A bed rail's panel is locked upright by a part that slides on its 16.1 mm tube and drops between and into the two cheeks of a hinge fork. Heights are from the hinge axis. The cheeks' tops are at 35 mm, and their faces are 17.3 mm apart at 24 mm up. Each has a notch 13 mm wide at 24 mm up, with sides leaning out 4 degrees, reaching 14.1 mm from the tube's axis, and a seat at 33 mm. A fixed thumb grip above has its foot at 63 mm, 21.4 mm wide, with two keys 2.4 mm wide and 24.4 mm across, in front and behind. A spring of 20.5 mm outside diameter, 26.5 mm long when locked, presses down from that foot. A finger must lift the part 13 mm, at worst with 150 N. A push on the panel loads it with 2.2 kN, square to the hinge axis. Yearly number: 120,000.

Two teeth, one in each notch, share the 2.2 kN. Square flanks keep the force along the push, where a round foot would also spread the cheeks. Each flank bears on about 3.4 × 8.5 mm, so 1.1 kN gives 38 MPa in moulded PA6-GF30; the roots see more and need a test.

The teeth are 12.7 mm wide at their tips, 0.3 mm less than the notch, and a shoulder lands on the seat at 33 mm, so the spring cannot wedge them. A skirt passes between the cheeks.

The bore is 16.6 mm, to slide freely on the coated tube. Above it a pocket takes the spring, with its floor at 36.5 mm, and then the grip's foot. Two keyways end at 50 mm and stop the lift at 13 mm. The finger flange reaches 37 mm and carries three ridges on top. Slots 10 mm deep core the thick foot. It is parted at the flange, with draft.

The part in CadQuery (millimetres):

```python
"""Lock collar."""

from math import radians, tan

import cadquery as cq

TUBE_D = 16
SLIDE_PLAY = 0.6
DRAFT = 0.6
SEAT_Z = 33
TOOTH_Z = 24
NOTCH_W, FLANK = 13, 4  # width at the teeth's tips, degrees; the flanks are too steep for a push to lift the collar
TOOTH_PLAY = 0.3  # the collar lands on its shoulder with its teeth free, so that they can't wedge
TOOTH_ROOT_R = 0.6
FLANGE_R, FLANGE_TIP_R, FLANGE_REACH, FLANGE_T = 16.5, 11, 37, 3.5
GRIP_D = 22
GRIP_FOOT = 63
KEY_W, KEY_R = 3, 12.5
COLLAR_D, COLLAR_FLANGE_Z, COLLAR_TOP = 28.5, 65, 69
CORE_ARC, CORE_W, CORE_DEPTH = 30, 1.8, 10
RIDGES, RIDGE_PITCH, RIDGE_W, RIDGE_H = 3, 5, 1.8, 1.6
STROKE = 13  # it lifts the teeth 2 clear of the cheeks
SPRING_Z = TOOTH_Z + CORE_DEPTH + 2.5

slope = tan(radians(DRAFT))


def tooth_outline(width, foot, top):
    """The flanks of a tooth or a notch, seen along the hinge axis."""
    low, high = (width / 2 + (z - TOOTH_Z) * tan(radians(FLANK)) for z in (foot, top))
    return cq.Workplane("YZ").polyline([(low, foot), (high, top), (-high, top), (-low, foot)]).close()


def egg(workplane, root_r, tip_r, reach):
    """The outline of a finger flange, which points along X."""
    sine = (root_r - tip_r) / (reach - tip_r)
    cosine = (1 - sine**2) ** 0.5
    ax, ay = sine * root_r, cosine * root_r
    bx, by = sine * tip_r + reach - tip_r, cosine * tip_r
    return (
        workplane.moveTo(ax, ay)
        .threePointArc((-root_r, 0), (ax, -ay))
        .lineTo(bx, -by)
        .threePointArc((reach, 0), (bx, by))
        .close()
    )


def flanged_sleeve(d, foot, flange_z, top):
    flange = (
        egg(cq.Workplane("XY", origin=(0, 0, flange_z - FLANGE_T / 2)), FLANGE_R, FLANGE_TIP_R, FLANGE_REACH)
        .extrude(FLANGE_T)
        .faces("|Z")
        .edges()
        .fillet(1.2)
    )
    sleeve = (
        cq.Workplane("XZ")
        .polyline(
            [
                (0, foot),
                (d / 2 - (flange_z - foot) * slope, foot),
                (d / 2, flange_z),
                (d / 2 - (top - flange_z) * slope, top),
                (0, top),
            ]
        )
        .close()
        .revolve()
    )
    # the two circles where the sleeve leaves the flange
    reach = d / 2 + 0.5
    roots = cq.selectors.BoxSelector(
        (-reach, -reach, flange_z - FLANGE_T / 2 - 0.5),
        (reach, reach, flange_z + FLANGE_T / 2 + 0.5),
        boundingbox=True,
    )
    return flange.union(sleeve).edges(roots).fillet(0.8)


key_stop = GRIP_FOOT - STROKE

# they leave a tooth at each side, and a skirt that passes between the cheeks
rebates = (
    cq.Workplane("XY", origin=(0, 0, TOOTH_Z))
    .rarray(TUBE_D + COLLAR_D, 1, 2, 1)
    .rect(COLLAR_D, COLLAR_D)
    .extrude(SEAT_Z - TOOTH_Z, taper=DRAFT)
    .cut(tooth_outline(NOTCH_W - TOOTH_PLAY, TOOTH_Z, SPRING_Z).extrude(COLLAR_D, both=True))
    .edges(cq.selectors.BoxSelector((-9, -8, TOOTH_Z - 1), (9, 8, SEAT_Z + 1)))
    .fillet(TOOTH_ROOT_R)
)

collar = (
    flanged_sleeve(COLLAR_D, TOOTH_Z, COLLAR_FLANGE_Z, COLLAR_TOP)
    .faces("<Z")
    .edges()
    .chamfer(0.5)
    .cut(rebates)
)

# nested ridges on the flange
for i in range(RIDGES):
    ridge = (COLLAR_D / 2 - 1 - 3 * i, FLANGE_TIP_R - 2 - 2.5 * i, FLANGE_REACH - 2 - RIDGE_PITCH * i)
    outline = egg(cq.Workplane("XY", origin=(0, 0, COLLAR_FLANGE_Z + FLANGE_T / 2)), *ridge)
    collar = collar.union(egg(outline, *(size - RIDGE_W for size in ridge)).extrude(RIDGE_H))

# room for the tube, the spring and the grip
tube_r = (TUBE_D + SLIDE_PLAY) / 2
grip_r = GRIP_D / 2 - 0.2
bore = (
    cq.Workplane("XZ")
    .polyline(
        [
            (0, TOOTH_Z),
            (tube_r + (SPRING_Z - TOOTH_Z) * slope, TOOTH_Z),
            (tube_r, SPRING_Z),
            (grip_r, SPRING_Z),
            (grip_r + (COLLAR_TOP - SPRING_Z) * slope, COLLAR_TOP),
            (0, COLLAR_TOP),
        ]
    )
    .close()
    .revolve()
)

# keyways, whose ends stop the stroke
spread = 2 * (COLLAR_TOP - key_stop) * slope
keyways = (
    cq.Workplane("XY", origin=(0, 0, key_stop))
    .rect(KEY_W, 2 * KEY_R)
    .workplane(offset=COLLAR_TOP - key_stop)
    .rect(KEY_W + spread, 2 * KEY_R + spread)
    .loft(ruled=True)
)
collar = collar.cut(bore).cut(keyways)

# teeth and skirt are cored
core_r = (TUBE_D + COLLAR_D) / 4
core_top = TOOTH_Z + CORE_DEPTH
foot_w, top_w = CORE_W / 2, CORE_W / 2 - CORE_DEPTH * slope
core_arc = (
    cq.Workplane("XZ")
    .polyline(
        [
            (core_r - foot_w, TOOTH_Z),
            (core_r + foot_w, TOOTH_Z),
            (core_r + top_w, core_top),
            (core_r - top_w, core_top),
        ]
    )
    .close()
    .revolve(CORE_ARC, (0, 0), (0, 1))
    .rotate((0, 0, 0), (0, 0, 1), -CORE_ARC / 2)
)
core_end = (
    cq.Workplane("XZ")
    .polyline([(core_r, TOOTH_Z), (core_r + foot_w, TOOTH_Z), (core_r + top_w, core_top), (core_r, core_top)])
    .close()
    .revolve(180, (core_r, 0), (core_r, 1))
    .rotate((0, 0, 0), (0, 0, 1), CORE_ARC / 2)
)
core = core_arc.union(core_end).union(core_end.mirror("XZ"))
for angle in (0, 90, 180, 270):
    collar = collar.cut(core.rotate((0, 0, 0), (0, 0, 1), angle))

result = collar
```
